A sealed gas switch, about 46 kg with its drive (estimate), hangs in a 375 mm wide indoor switchgear cubicle on a shelf that also parts the busbar room from the cable room; 1,200 are needed a year. With x from the cubicle's middle, y back from its door and z up from the switch's seat, the side walls' inner faces lie at x ±185.6 mm, with M6 studs at y 200 and 760, z −19, and the front and rear walls at y 23.8 and 938. Before the rear wall stand the side walls' rear flanges, which reach forward to y 936.2 and in to x ±159.5. The switch is lowered in from above: its flange, 304 mm wide from y 61 to 899, takes M8 bolts at x ±140, y 216 and 744, while below it the body and its nut bars reach x ±125 between y 88 and 894, a 136 mm wide nose runs to the front wall, and rear bolt heads reach y 899.3 within x ±41.

The switch has to drop through the shelf and still rest on it. An opening 256 mm wide and 814 mm long clears the nut bars by 3 mm a side, and leaves 24 mm of sheet under each side of the switch's flange. A 140 mm notch, open to the front, passes the nose, and a 100 mm wide recess reaches y 901 for the rear bolt heads.

I laser cut and fold it from 1.9 mm galvanised DX51D. The sides turn down 30 mm and lie against the walls, where 6.6 mm holes take the studs. Each switch bolt is only 16 mm from a stud along the depth, so its 46 × 9.81 / 4 = 113 N goes almost straight into the wall and the long side strips hardly bend. Behind the recess only 35 mm of sheet is left, so the rear edge is turned down 40 mm to stiffen it.

The part in CadQuery (millimetres):

```python
"""Shelf. x runs from the cubicle's left side and z up from the floor: the brief's zero lies at x 187.5, z 1248."""

import cadquery as cq

WALL = 1.9
CLEAR = {3: 3.4, 4: 4.5, 5: 5.5, 6: 6.6, 8: 9, 10: 11, 12: 13.5}
BAY = 375
MID = BAY / 2
DEPTH = 940
FRAME_Y = 20
REAR_Y = DEPTH - WALL
PHASE_MID = 480
SHELF_STUD_YS, SHELF_STUD_DROP, SHELF_FLANGE, SHELF_REAR_FLANGE = (200, 760), 19, 30, 40
WALL_Y = FRAME_Y + WALL
SHAFT_Z = 1185
EPOXY = 12
SPLIT_V = 75
FLANGE_Y = (61, 899)
MOUNT_BOLTS = [(s * 140, PHASE_MID + k * 264) for s in (-1, 1) for k in (-1, 1)]
SHELF_Z, SHELF_OPENING_U = SHAFT_Z + SPLIT_V - EPOXY, 128
NOSE_Y = WALL_Y + WALL
NOSE_U = 68
TAIL_BOLT_R = 38


def size(span):
    return span[1] - span[0]


def cutout(y, w, h):
    """Cutter through the sheet, centred across the shelf at y."""
    return cq.Workplane("XY", origin=(MID, y, SHELF_Z)).box(w, h, 8)


width = BAY
front, rear = NOSE_Y + 0.5, REAR_Y - WALL - 0.5
bend = 2 * WALL  # outer bend radius, and the relief at the rear corners

# Sheet with its two side flanges
shelf = (
    cq.Workplane("XY", origin=(MID, front, SHELF_Z - SHELF_FLANGE))
    .box(width - 2 * WALL, rear - bend - front, SHELF_FLANGE, centered=(True, False, False))
    .edges("|Y and >Z")
    .fillet(bend)
    .faces("<Z or <Y or >Y")
    .shell(-WALL)
)

# Rear flange
rear_flange = (
    cq.Workplane("XY", origin=(MID, front, SHELF_Z - SHELF_REAR_FLANGE))
    .box(width - 2 * WALL - 2 * bend, rear - front, SHELF_REAR_FLANGE, centered=(True, False, False))
    .edges(">Y and >Z")
    .fillet(bend)
    .faces("<Z or <Y or <X or >X")
    .shell(-WALL)
)
shelf = shelf.union(rear_flange)

# Openings
shelf = (
    shelf
    .cut(cutout(PHASE_MID + 8, 2 * SHELF_OPENING_U, size(FLANGE_Y) - 24).edges("|Z").fillet(40))
    .cut(cutout(FLANGE_Y[0], 2 * NOSE_U + 4, 80))
    .cut(cutout(FLANGE_Y[1] - 8, 2 * TAIL_BOLT_R + 24, 20).edges("|Z").fillet(3))  # passes the rear cover's bolts
)

# Mounting bolts and side studs
mount_holes = (
    cq.Workplane("XY", origin=(MID, 0, SHELF_Z))
    .pushPoints(MOUNT_BOLTS)
    .circle(CLEAR[8] / 2)
    .extrude(4, both=True)
)
stud_holes = (
    cq.Workplane("YZ", origin=(0, 0, SHELF_Z - SHELF_STUD_DROP))
    .pushPoints([(y, 0) for y in SHELF_STUD_YS])
    .circle(CLEAR[6] / 2)
    .extrude(width)
)

result = shelf.cut(mount_holes).cut(stud_holes)
```
